- Stands between a robot's floor and deck, carries a rail on the deck and holds motor drivers.
- Datum: the floor's upper face and the robot's centre; x is sideways, y lengthways.
- Floor: M6 bolts at x 175, y 0, ±120 and ±240.
- Deck: underside at 140.5 mm. The rail above it, 600 mm long, takes M5 screws from above at x 194, y 0, ±160 and ±265.
- Up to three drivers, 110 × 72 × 28 mm, face the middle of the robot at 61 mm height, y 0 and ±214. Each has M4 screws 120 mm apart and must shed heat.
- Load from the rail: 440 N up or down.
- Room: x 152 to 240; in the top 6 mm, right under the deck, only from x 160.
- The opposite side takes the same piece turned round.
- 100 a year, inside a closed body.

Rail screws, floor bolts and drivers all want flat faces at right angles, so a channel folded from one sheet serves all three. The web stands at x 212. The foot is 52 mm wide and reaches in over the floor bolts; the top flange is 32 mm wide and reaches over the rail screws. Both point inward, where the bolts can be reached.

I use 3 mm 5052: it folds well, and its web spreads the drivers' heat. A 440 N pull, 35.5 mm from web to floor bolts, bends the foot with 15.6 N m. Even if the 120 mm round one bolt took it all, less the bolt's hole, that is 93 MPa, about half the yield strength.

The screws for rail and drivers go into clinch nuts, since nobody can hold a nut once the deck is on. Floor holes are 7.5 mm to take up folding scatter. Two openings, 60 × 90.5 mm, lighten the web between the drivers. The hole pattern is symmetrical lengthways, so one piece fits both sides.

The model, in build123d:

```python
"""Bearer. The right one; it carries a deck rail and cools the drivers."""

from build123d import *

X = Vector(1, 0, 0)
Z = Vector(0, 0, 1)
SIDES = (-1, 1)
LOW = (Align.CENTER, Align.CENTER, Align.MIN)
WIDE = {5: 6.5, 6: 7.5}  # holes that take up the scatter of bent and welded pieces
CLINCH = {3: (4.2, 6.3, 1.5), 4: (5.4, 7.9, 2), 5: (6.4, 8.7, 2), 6: (8.75, 11, 4)}  # self-clinching nuts: hole, body, height
TUB_TOP = 315
DECK_Z = 460
DECK_T = 2.5
FLOOR_T = 2
FLOOR_Z = TUB_TOP + FLOOR_T
FRAME_BOLTS = [(s * 175, y) for s in SIDES for y in (-240, -120, 0, 120, 240)]
BEARER_X, BEARER_T, BEARER_TOP_W, BEARER_FOOT_W = 212, 3, 32, 52
LID_Y = 214
RAIL_X = 194
RAIL_L = 600
RAIL_SCREWS_Y = (-265, -160, 0, 160, 265)
EAR = 10
UNITS = {  # length, width, height; sockets; places. Of all these, only the driver's length counts here.
    "Computer": ((150, 100, 48), [(x, -40) for x in range(-63, 64, 18)], [(-45, -LID_Y)]),
    "Router": ((90, 54, 25), [(x, -16) for x in range(-32, 33, 16)], [(72, 268)]),
    "Inertial unit": ((40, 40, 20), [(0, 8)], [(-75, -57)]),
    "Converter": ((74, 74, 30), [(x, 27) for x in range(-28, 29, 14)], [(-75, 5), (75, 5)]),
    "Charge diode": ((60, 36, 22), [(x, 0) for x in (-20, 0, 20)], [(75, -57)]),
    "Bus bar": ((120, 22, 16), [(x, 0) for x in range(-49, 50, 14)], [(0, 62)]),
    "Fuse block": ((108, 32, 30), [(x, 0) for x in range(-45, 46, 15)], [(66, 222), (-66, 222)]),
    "Fuse holder": ((50, 30, 22), [(x, 0) for x in (-16, 0, 16)], [(-22, 257)]),
    "Column socket": ((50, 30, 22), [(x, 0) for x in range(-18, 19, 12)], [(-95, 257)]),
    "Contactor": ((42, 42, 50), [(0, -11), (0, 11), (-14, 0)], [(34, 180), (98, 180)]),
    "Safety relay": ((112, 44, 45), [(x, y) for y in (-10, 10) for x in range(-48, 49, 16)], [(-66, 180)]),
    "Driver": ((110, 72, 28), [(x, 24) for x in range(-45, 46, 15)], []),
}
DRIVER_Z, DRIVER_Y = 378, LID_Y


def at(point, way=Z, across=None):
    """A place whose z axis points along way."""
    return Plane(point, x_dir=across, z_dir=way).location


def rods(points, way, d, length, mode=Mode.ADD):
    """Cylinders that start at the points and run along way."""
    with Locations(*[at(p, way) for p in points]):
        Cylinder(d / 2, length, align=LOW, mode=mode)


def holes(points, way, d, depth):
    rods(points, way, d, depth, Mode.SUBTRACT)


def both(size):
    return -size / 2, size / 2


def on_z(spots, z=0):
    return [(x, y, z) for x, y in spots]


def rounded(plane, w, h, r, centre=(0, 0)):
    with BuildSketch(plane) as sketch:
        with Locations(centre):
            RectangleRounded(w, h, r)
    return sketch.sketch


def folded(plane, corners, t, r):
    """Section of bent sheet. The corners lie on one face; the metal lies to their left; r is the inside radius."""
    near = [Vector(c) for c in corners]
    left = [Z.cross((b - a).normalized()) for a, b in zip(near, near[1:])]
    far = [p + (m + n) * (t / (1 + m.dot(n))) for p, m, n in zip(near, [left[0], *left], [*left, left[-1]])]
    with BuildSketch(plane) as sketch:
        Polygon(*near, *reversed(far), align=None)
        for k in range(1, len(near) - 1):
            outside, inside = (near[k], far[k]) if left[k - 1].cross(left[k]).Z > 0 else (far[k], near[k])
            for corner, radius in ((inside, r), (outside, r + t)):
                fillet(sketch.vertices().sort_by_distance(corner)[0], radius)
    return sketch.sketch


def driver_holes():
    return [(BEARER_X, y + u, DRIVER_Z - FLOOR_Z) for y in (-DRIVER_Y, 0, DRIVER_Y) for u, _ in ears("Driver")]


def ears(name):
    return [(s * (UNITS[name][0][0] + EAR) / 2, 0) for s in SIDES]


x, h = BEARER_X, DECK_Z - DECK_T - FLOOR_Z
with BuildPart() as bearer:
    extrude(folded(Plane.XZ, [(x - BEARER_FOOT_W, 0), (x, 0), (x, h), (x - BEARER_TOP_W, h)], BEARER_T, BEARER_T), RAIL_L / 2, both=True)
    holes(on_z(FRAME_BOLTS), Z, WIDE[6], BEARER_T)
    holes([(RAIL_X, y, h) for y in RAIL_SCREWS_Y], -Z, CLINCH[5][0], BEARER_T)
    holes(driver_holes(), -X, CLINCH[4][0], BEARER_T)
    for y in both(DRIVER_Y):
        extrude(rounded(Plane.YZ.offset(x), 60, h - 50, 10, (y, h / 2)), -BEARER_T, mode=Mode.SUBTRACT)

result = bearer.part
```
